Four posts hold the upper equipment deck of a store robot above its main deck. One piece should serve all four corners.

- Main deck: 12 mm thick, with a 9 mm hole under each post.
- Upper deck: 3 mm thick, with a 9 mm hole over each post. Its underside is 401 mm above the main deck's top.
- Between them, 31 mm up, a thin deck lets each post through a 32 x 32 mm opening.
- A flat diagonal bar braces each pair of posts. It meets a post on its front or rear face with an M6 screw, at 61 mm up on one post and 376 mm on the other.
- Cables are tied to some of the posts.
- The diagonals load a post with up to 200 N along its length, and 150 N across it in line with the other post of the pair, when the robot's mast is pushed.
- Indoors, dry. 600 a year.

Since the diagonal lands at a different height and face from corner to corner, a drilled post would need M6 threads at both heights, 61 and 376 mm, on one face. Turned to front or rear, it too would serve all four corners, but each post would have two cross holes to drill and tap. A 30 x 30 mm slotted profile in 6063-T6 takes a hammer nut at any height on any face, so one length serves everywhere.

The work is then a saw cut to 401 mm and a thread at each end. The profile's core is 6.8 mm, the tapping size for M8, so it needs no drilling. The threads run 20 mm deep, and one screw through each deck holds the post.

The section passes the 32 mm opening with 1 mm to spare all round. It has about 420 mm² of metal, so 200 N makes 0.5 MPa. Acting on a face, 15 mm off the middle, this load also bends the post with 3 N m. The 150 N across, 61 mm up, adds 150 x 61 x 340 / 401 = 7.8 N m about the other axis. With a section modulus of about 2500 mm³ these make 1.2 and 3.1 MPa, so some 5 MPa in all, against a yield point of about 170 MPa. Strength is no question here; the slots and the ready core justify the profile.

The part in build123d (millimetres):

```python
"""Body post."""

from build123d import *

WALL = 3  # a cover that lies on the main deck's edge
SKIRT_TOP = 232
PLATE_T = 12
DECK_Z = SKIRT_TOP - WALL - PLATE_T
UPPER_Z = 630
DECK_TOP = DECK_Z + PLATE_T
POST, POST_THREAD = 30, 20
HIGH = (Align.CENTER, Align.CENTER, Align.MAX)
TAP_DRILL = {3: 2.5, 4: 3.3, 5: 4.2, 6: 5, 8: 6.8}


def polygon(points, radius=0.0):
    with BuildSketch() as outline:
        with BuildLine():
            Polyline(*points, close=True)
        make_face()
        if radius:
            fillet(outline.vertices(), radius)
    return outline.sketch.face()


def along_z(outline, z0, z1):
    return Solid.extrude(Plane.XY.offset(z0) * outline, (0, 0, z1 - z0))


def drill(places, d, depth):
    """Holes in the piece being built, sunk from each place. Here they are the M8 threads, drawn at their major diameter."""
    with Locations(*places):
        Cylinder(d / 2, depth, align=HIGH, mode=Mode.SUBTRACT)


FLIP = Rot(180, 0, 0)
SLOT_LIP = 12.8  # underside of the lips, from the middle


def post_section():
    """A slotted 30 x 30 profile with a core for M8."""
    half = [(15.5, 4), (SLOT_LIP, 4), (SLOT_LIP, 8.25), (10.2, 8.25), (6.3, 4.3)]
    with BuildSketch() as section:
        RectangleRounded(POST, POST, 2)
        with PolarLocations(0, 4):
            add(polygon(half + [(x, -y) for x, y in half[::-1]]), mode=Mode.SUBTRACT)
        Circle(TAP_DRILL[8] / 2, mode=Mode.SUBTRACT)
    return section.sketch.face()


length = UPPER_Z - DECK_TOP

with BuildPart() as post:
    add(along_z(post_section(), 0, length))
    drill([Pos(0, 0, length), FLIP], 8, POST_THREAD)

result = post.part
```
